- Links a toy robot's bowed chest to its shoulder, on the left and on the right.
- Datum: the shoulder bolt's axis, where it crosses the arm's front face. The bracket lies on that face, and the arm swings against it.
- The chest's seat is centred 28.1 mm inboard and 10.9 mm forward of the datum, at the same height. It is turned 37 degrees outward.
- A 9 mm bolt with a 15 mm head passes square through each end.
- The bent chest pulls sideways at its seat with about 20 N for as long as the toy stays built. The shoulder bolt clamps with about 35 N.
- Children handle and drop it indoors.
- One shape should serve both sides.
- 100,000 a year.

Two flat seats, 37 degrees apart, make an obtuse angle bracket. It is symmetrical about its middle plane, so half a turn about the shoulder bolt serves the other side.

The chest's pull stays on, so I check it at the shoulder hole, where its lever is longest and the hole weakens the tab. In a tab 2.5 mm thick, like the wing leg, 20 N × 9.7 mm on 12 mm³ gives 16 MPa. PP carries that for a short while, but for years it bears only about 10 MPa. Such a tab is overloaded by about 60%, and slowly bends at the hole. So the shoulder tab is 3.5 mm thick, with the extra 1 mm on its front. There 20 N × 9.2 mm on 23.5 mm³ gives 8 MPa, and the 16 mm long shoulder bolt still reaches through its nut. The PP will still relax somewhat over time.

A two-plate mould suffices if both holes run along its pull. In the sloping leg a 9.5 mm hole then cuts through at 37 degrees. It still leaves 9.5 / cos 37° − 2.5 × tan 37° = 10 mm for a bolt standing square, so no slide is needed.

The ends are round about their bolts, and the bend has a 1.25 mm inner radius.

CAD program (CadQuery, mm):

```python
"""Shoulder bracket. The shoulder's hole is at the origin, the tab's front on z = SHOULDER_T; the wing leg rises toward -x."""

from math import acos, atan2, cos, degrees, radians, sin, tan
import cadquery as cq

PITCH = 16
SPAN = 2 * PITCH  # from hole to hole along a strip
HOLE = 9.5
WIDTH = 21
T = 2.5  # every strip, plate and bracket; the strips are meant to bend
SHOULDER_T = 3.5  # but this bracket's shoulder tab is thicker, on its front, to bear the chest's pull for years
EDGE_R = 0.8
LONG_BOLT_L = 20
BEND_R = 1.25
LEG_H = 66
WAIST_REACH, WAIST_RISE = 13, 19.5  # from each hole to the other leg's outer face
WING = 37  # the shoulder bracket's bend, which the chest's wings follow
CHEST_SPAN = 5 * PITCH  # between the outer holes of the upper row
CHEST_FLAT, CHEST_BOW_R, CHEST_TILT = 14, 26, 7  # as fitted: from the middle hole to each bend, its radius, and the forward lean
SEAT_SINK = 0.7
DIMPLE_SINK = 1.6
HUB_L = 24
HUB_RECESS = 2.5  # the flange's thickness, and how far the boss lies back from both ends
SPACER_L = 10
HUB_SEAT = 19.5
ANKLE_Z = HUB_SEAT + HUB_L - HUB_RECESS + SPACER_L
HIP_Z = ANKLE_Z + LEG_H
WAIST_Z = HIP_Z + T + WAIST_RISE
SHOULDER_X = 2 * SPAN
Y0, Y2 = WAIST_REACH - 3 * T, WAIST_REACH - T


def pos(x, y, z):
    return cq.Location((x, y, z))


def turn(axis, angle):
    return cq.Location((0, 0, 0), axis, angle)


X_AXIS, Y_AXIS, Z_AXIS = (1, 0, 0), (0, 1, 0), (0, 0, 1)
UPRIGHT = turn(X_AXIS, 90)  # turns a piece's +z toward the viewer
BOW = degrees(acos(cos(radians(WING)) * cos(radians(CHEST_TILT))))
BOW_LEAN = degrees(atan2(sin(radians(CHEST_TILT)), tan(radians(WING))))
BOW_L = CHEST_BOW_R * radians(BOW)


def bow_line(side, share=0):
    """A line on the flat chest, that share of the way through a bend: the plane's x runs along it, and its z points to the wing."""
    return (pos(side * CHEST_FLAT, 0, T / 2) * turn(Z_AXIS, side * BOW_LEAN) * turn(Y_AXIS, side * 90)
            * turn(Z_AXIS, 90) * pos(0, 0, share * BOW_L))


def bowed(side, share=1):
    """The move that takes that line from the flat chest to the bent one; the whole wing follows the last."""
    return (bow_line(side) * pos(0, -side * CHEST_BOW_R, 0) * turn(X_AXIS, side * share * BOW)
            * pos(0, side * CHEST_BOW_R, 0) * bow_line(side, share) ** -1)


POST_L = LONG_BOLT_L - 2 * T
PLATE_FRONT = pos(0, 0, POST_L) * turn(X_AXIS, CHEST_TILT)
WAIST_PLATE_AT = pos(0, Y2, WAIST_Z) * UPRIGHT
CHEST_AT = WAIST_PLATE_AT * PLATE_FRONT * pos(0, 2 * SPAN, DIMPLE_SINK)
WING_SEAT = CHEST_AT * bowed(1) * pos(CHEST_SPAN / 2, 0, T - SEAT_SINK)
WING_BACK = cq.Vector(*(WING_SEAT * pos(0, 0, -T)).toTuple()[0])
WING_LEG = (Y0 - WING_BACK.y) / sin(radians(WING))
SHOULDER_LEG = SHOULDER_X - WING_BACK.x - WING_LEG * cos(radians(WING))
WING_HOLE = pos(-SHOULDER_LEG, 0, T) * turn(Y_AXIS, WING) * pos(-WING_LEG, 0, -T)

inner = (-SHOULDER_LEG - (SHOULDER_T - T) / tan(radians(WING)), SHOULDER_T)
outer = (-SHOULDER_LEG - T * tan(radians(WING / 2)), 0)
end_top, end_bottom, wing_middle = ((WING_HOLE * pos(0, 0, z)).toTuple()[0] for z in (T, 0, T / 2))

strip = (
    cq.Workplane("XZ")
    .polyline([(0, 0), (0, SHOULDER_T), inner, (end_top[0], end_top[2]), (end_bottom[0], end_bottom[2]), outer])
    .close()
    .extrude(WIDTH / 2, both=True)
    .edges(cq.selectors.NearestToPointSelector((inner[0], 0, inner[1])))
    .fillet(BEND_R)
    .edges(cq.selectors.NearestToPointSelector((outer[0], 0, outer[1])))
    .fillet(BEND_R + T)
)
shoulder_end = cq.Workplane("XY").circle(WIDTH / 2).extrude(SHOULDER_T)
wing_end = cq.Workplane(cq.Plane(WING_HOLE)).circle(WIDTH / 2).extrude(T)


def on_outline(edge):
    """Whether an edge runs round the front or the back, not across the thickness or along a bend."""
    along_side = abs(abs(edge.Center().y) - WIDTH / 2) < 0.01 and all(abs(edge.Length() - t) > 0.01 for t in (SHOULDER_T, T))
    return along_side or (edge.geomType() == "CIRCLE" and abs(edge.radius() - WIDTH / 2) < 0.01)


# both holes run along the mould's pull
holes = (
    cq.Workplane("XY")
    .pushPoints([(0, 0), (wing_middle[0], 0)])
    .circle(HOLE / 2)
    .extrude(WIDTH, both=True)
)

result = strip.union(shoulder_end).union(wing_end).edges().filter(on_outline).fillet(EDGE_R).cut(holes)
```
